We need 1,200 short axles a year, each carrying one wheel of an indoor robot and driven through a coupling. Measure inward from the face that the wheel bolts against. The wheel's middle lies 15 mm outside that face; it is held by three M5 screws on a 45 mm circle, which reach 5 mm past the face, and centred by a hexagonal hole 20 mm across flats in a 2 mm plate. Two bearings of 15 mm bore sit at 13 to 22 and 36 to 45 mm with a loose spacer between, and their housing ends at 9 mm. The coupling, bored 12 mm with a 4 mm keyway, grips from 52 to 67 mm. Torque peaks at 10 N m while the wheel brings 200 N upward and, at 76 mm radius, 132 N fore or aft and 132 N of side thrust, either way.

The weak section is the shoulder just outside the outer bearing, where the bending in the upright plane is 200 × 28 + 132 × 76 = 15.6 N m. On 15 mm diameter (331 mm³) that is 47 MPa, and the fore-and-aft push adds about 1. The bearing's corner allows a fillet of only 0.3 mm, which raises it to roughly 120 MPa. I choose 7075-T6 for that notch, since the load reverses with every turn.

The axle is turned in one piece with its flange, 56 mm across and 6 thick, which gives the M5 threads their full depth. A 19.8 mm spigot, 4 long, enters the wheel's hexagon and centres it.

A 20 mm shoulder stops the bearings on one side and a circlip in a 14.3 mm groove on the other, so thrust is held both ways. The seat is 15.01 mm, a light press in the rings.

Beyond it the shaft drops to 11.98 mm for the coupling, with a 0.8 mm fillet and a keyway 12 long and 2.5 deep. Torque alone acts there: about 30 MPa of shear in the full section beside the keyway.

The model, in build123d:

```python
"""Axle, with z along it toward the wheel: the face that the wheel bolts against lies at z = 288.
Its shoulder and its circlip hold the wheel's side thrust, either way."""

import math
from build123d import *

TRACK = 606
BREAK = 0.5  # lead-in chamfers
END_PLAY = 0.2
BEARING_PLATE_X = 241
SHAFT_D = 12
BEARING_BORE = 15
BEARING_W = 9
BEARING_LIP = 2
BEARING_X, BEARING_PRESS = BEARING_PLATE_X + BEARING_LIP, 0.01  # the axle's seat is m5
BEARING_GAP = 14
BEARING_END = BEARING_X + 2 * BEARING_W + BEARING_GAP
AXLE_GROOVE = 14.3
AXLE_SLOT = 1.1
AXLE_LAND = 1.6
COUPLING_X = 194
HUB_L = 15
SPIDER_L = 12
AXLE_X, AXLE_D, FLANGE_D, FLANGE_T, SPIGOT_L = COUPLING_X + HUB_L + SPIDER_L, 20, 56, 6, 4
KEY_B = 4
KEY_L = 12
KEY_DEEP = 2.5
KEY_X = (COUPLING_X + HUB_L / 2, AXLE_X + HUB_L / 2)
SHOULDER_R = 0.3
BOSS_Z = 15
HUB_HEX = 20
HUB_PCD = 45
WHEEL_CLOCK = 95


def polar(radius, angle):
    return radius * math.cos(math.radians(angle)), radius * math.sin(math.radians(angle))


def stepped(*steps):
    """Half section for a revolve about z, from steps of (diameter, z from, z to)."""
    with BuildSketch(Plane.XZ) as half:
        for d, z0, z1 in steps:
            with Locations((0, min(z0, z1))):
                Rectangle(d / 2, abs(z1 - z0), align=(Align.MIN, Align.MIN))
    return half.sketch


def rims(part, *circles):
    """The round edges about z at (diameter, z)."""
    return [e for e in part.edges().filter_by(GeomType.CIRCLE) for d, z in circles
            if abs(2 * e.radius - d) < 1e-3 and (e.arc_center - Vector(0, 0, z)).length < 1e-3]


def key_seat(z):
    """Outline of a key on the floor of its keyway, on the -x side of a shaft along z."""
    with BuildSketch(Plane((KEY_DEEP - SHAFT_D / 2, 0, z), x_dir=(0, 0, 1), z_dir=(-1, 0, 0))) as seat:
        SlotOverall(KEY_L, KEY_B)
    return seat.sketch


FLANGE_X = TRACK / 2 - BOSS_Z
SEAT_X = BEARING_X - AXLE_SLOT - AXLE_LAND
AXLE_STEPS = [(SHAFT_D - 0.02, AXLE_X, SEAT_X), (BEARING_BORE + BEARING_PRESS, SEAT_X, BEARING_END), (AXLE_D, BEARING_END, FLANGE_X - FLANGE_T),
              (FLANGE_D, FLANGE_X - FLANGE_T, FLANGE_X), (HUB_HEX - END_PLAY, FLANGE_X, FLANGE_X + SPIGOT_L)]
HUB_SCREWS = [polar(HUB_PCD / 2, WHEEL_CLOCK + 120 * k) for k in range(3)]


def axle_blank():
    with BuildPart() as axle:
        revolve(stepped(*AXLE_STEPS), Axis.Z)
        chamfer(rims(axle, *[(d, z) for d, z, _ in (AXLE_STEPS[0], AXLE_STEPS[1], AXLE_STEPS[3])], *[(d, z) for d, _, z in AXLE_STEPS[3:]]), BREAK)
        fillet(rims(axle, (AXLE_D, FLANGE_X - FLANGE_T)), 2)
        fillet(rims(axle, (AXLE_STEPS[0][0], SEAT_X)), 0.8)
        fillet(rims(axle, (AXLE_STEPS[1][0], BEARING_END)), SHOULDER_R)
    return axle.part


with BuildPart() as axle:
    add(axle_blank())
    with BuildSketch(Plane.XZ):
        with Locations((AXLE_GROOVE / 2, BEARING_X)):
            Rectangle(AXLE_GROOVE, AXLE_SLOT, align=(Align.MIN, Align.MAX))
    revolve(axis=Axis.Z, mode=Mode.SUBTRACT)
    extrude(key_seat(KEY_X[1]), KEY_B, mode=Mode.SUBTRACT)
    with Locations(*[(x, y, FLANGE_X) for x, y in HUB_SCREWS]):
        Hole(5 / 2, FLANGE_T)  # M5

result = axle.part
```
